Crews join a crawler's 70 kg track pontoons to its chassis on the beach, by hand. Each pontoon has four joints, and this is the pontoon's half of one. With eight on a vehicle we need 96 a year, preferably all the same.

Datum: the axis of the joint's 12 mm pin, which is horizontal and runs fore and aft. The pontoon's upright plate is 21 mm to one side of it and can be drilled as you like. From the other side comes the chassis's ear, a 12 mm plate whose near face stands 14 mm along the pin from your part's middle. The ear is ahead of the part in half the places and behind it in the others. It ends 19 mm below the pin, and its tip reaches 20.9 mm past the pin, where the plate stops it.

The pin must slide in without anyone juggling the weight. Take 800 N upright on one joint, when the vehicle stands on two opposite corners. Expect sand, salt and knocks.

The part has to find the ear, hold it at the right height and then take the pin. I mill it from 6061-T6, 42 mm long and 27 mm thick, and hard-anodise it.

Its free end tapers by 5 mm a side over 10 mm, so a roughly placed pontoon guides itself in. The ear then has 0.5 mm of play beside it. A 10 mm thick ledge stands out 8 mm under the ear, 19.1 mm below the pin, and brings the holes level before the pin goes in. The ear's tip, stopped by the plate, lines them up sideways. The pin hole is 12.3 mm. The ledge is on both sides, so one part fits all eight places.

Two M8 threads in the foot, 32 mm apart, pass above and below the pin hole with almost 6 mm of metal between. The ear rests on the ledge before it loads the pin, at worst at the free end, 42 mm from the plate. There the 800 N loads the upper screw by about 800 x 42 / 45 = 750 N, which is still little for M8.

CAD program (OpenSCAD, mm):

```openscad
// Pontoon lug.
// Origin on the pin's axis, foot toward +x, z up. Its tapered nose finds the
// cross member, whose ear then rests on a ledge with the holes in line.

$fn = 96;

GAUGE = 838;
PLATE_U = 155;
PLATE_T = 6;
FACE_U = PLATE_U + PLATE_T;
LUG_L = 42;
LUG_T = 27;
LUG_H = 50;
LUG_PITCH = 32;
LUG_LEAD = [10, 5];
LEDGE_OUT = 8;
LEDGE_T = 10;
PIN_X = 237;
PIN_HOLE = 12.3;
EAR_R = 19;
PIN_REACH = GAUGE / 2 - FACE_U - PIN_X;  // from the pins to the pontoon's inner plate
M8_PITCH = 1.25;
M8_CORE = 6.8;
M8_DEPTH = 22;

nose = PIN_REACH - LUG_L;
ledge = -EAR_R - 0.1;
eps = 0.01;

// A hole from the origin down along -z, open at the top.
module drill(d, depth) {
    translate([0, 0, -depth])
        cylinder(d = d, h = depth + eps);
}

// Blind threads, drilled two pitches deeper.
module tap_m8() {
    drill(8, M8_DEPTH);
    drill(M8_CORE, M8_DEPTH + 2 * M8_PITCH);
}

module plan(half) {
    polygon([
        [nose, -half + LUG_LEAD[1]],
        [nose + LUG_LEAD[0], -half],
        [PIN_REACH, -half],
        [PIN_REACH, half],
        [nose + LUG_LEAD[0], half],
        [nose, half - LUG_LEAD[1]]
    ]);
}

module pontoon_lug() {
    difference() {
        union() {
            translate([0, 0, ledge - eps])
                linear_extrude(LUG_H / 2 - ledge + eps)
                    plan(LUG_T / 2);
            translate([0, 0, ledge - LEDGE_T])
                linear_extrude(LEDGE_T)
                    plan(LUG_T / 2 + LEDGE_OUT);
        }
        translate([0, LUG_T / 2, 0])
            rotate([-90, 0, 0])
                drill(PIN_HOLE, LUG_T + eps);
        for (s = [-1, 1])
            translate([PIN_REACH, 0, s * LUG_PITCH / 2])
                rotate([0, 90, 0])
                    tap_m8();
    }
}

pontoon_lug();
```
